Under the wafer, the stage's base plate has a slot 10 mm wide and 90 mm long, with slides below it. Splinters of a broken wafer must not fall through. Please design what shuts the slot from above.

Take the slot's centre as datum, x across it and y along it. The plate has four M2 threads, 6.2 mm deep, at x = -13.3 and +12.3, each at y = -25.5 and +27. A window begins at x = +14.5 and must stay open. A groove in the plate's upper face, 4.5 mm wide and 6 mm deep, runs from the slot to the window at y = +42 to +46.5. The wafer turns 12 mm above the plate's face; keep everything, screw heads too, within 5 mm of that face.

It carries no load, sits in clean-room air and comes off only for service. We need 300 a year.

This is a flat lid without load, so 1 mm of 5052 sheet is enough. It is laser-cut, which needs no tool, and anodised black. With M2 cap heads on top it stands 3 mm off the plate, inside the 5 mm allowed.

The sheet laps the slot by 3 mm at one end and by 5 mm at the groove's end, which makes it 98 mm long. Between the screw rows it is 31 mm wide to reach the four threads. Slanting sides narrow it to 16 mm at the first end; at the groove's end only the left side slants, which leaves 22.5 mm. The right edge stops at x = +14.5, flush with the window. That leaves 1 mm of metal beside the 2.4 mm holes on that side, enough for screws that only hold the sheet down.

A slanting right side at the groove's end would leave the last 4 to 6 mm of the groove before the window open, and splinters that drop in there could slide under the sheet into the slot. So the right edge runs straight on there at x = +14.5, and that end of the sheet lies at y = +50. The corner's rounding then begins at y = +47, just beyond the groove, which is covered up to the window.

All corners are rounded to 3 mm, so nothing catches a wiping cloth.

CAD program (OpenSCAD, mm):

```openscad
// Slot cover. Shuts the slot above the slides from the wafer side, so that no chips fall into them.
// The slot's centre lies at x = -32, y = -102. z points down: the face at z = 1 lies on the plate.

$fn = 96;

CLEARANCE = 2.4;  // M2
HOLE_ROWS = [-127.5, -75];
WINDOW = [[-17.5, 14.8], [-147, -43]];
STAGE_SLOT = [[-37, -27], [-147, -57]];
CROSS_GROOVE = [[-33, -13], [-60, -55.5]];  // from the slot to the window
SLOT_COVER_SCREWS = [for (x = [-45.3, -19.7], y = HOLE_ROWS) [x, y]];
SLOT_COVER_X = [-48.5, WINDOW[0][0]];
SLOT_COVER_LAP = 3;
SLOT_COVER_T = 1;

module plan() {
    lap = SLOT_COVER_LAP;
    left = STAGE_SLOT[0][0] - lap;
    right = STAGE_SLOT[0][1] + lap;
    front = STAGE_SLOT[1][0] - lap;
    back = CROSS_GROOVE[1][1] + lap + 0.5;  // the corner's rounding begins beyond the groove

    difference() {
        offset(r = lap) offset(delta = -lap)
            polygon([
                [right, front],
                [SLOT_COVER_X[1], HOLE_ROWS[0] - lap],
                [SLOT_COVER_X[1], back],  // straight on, over the groove
                [left, back],
                [SLOT_COVER_X[0], HOLE_ROWS[1] + lap],
                [SLOT_COVER_X[0], HOLE_ROWS[0] - lap],
                [left, front]
            ]);
        for (p = SLOT_COVER_SCREWS)
            translate(p) circle(d = CLEARANCE);
    }
}

module cover() {
    linear_extrude(height = SLOT_COVER_T) plan();
}

cover();
```
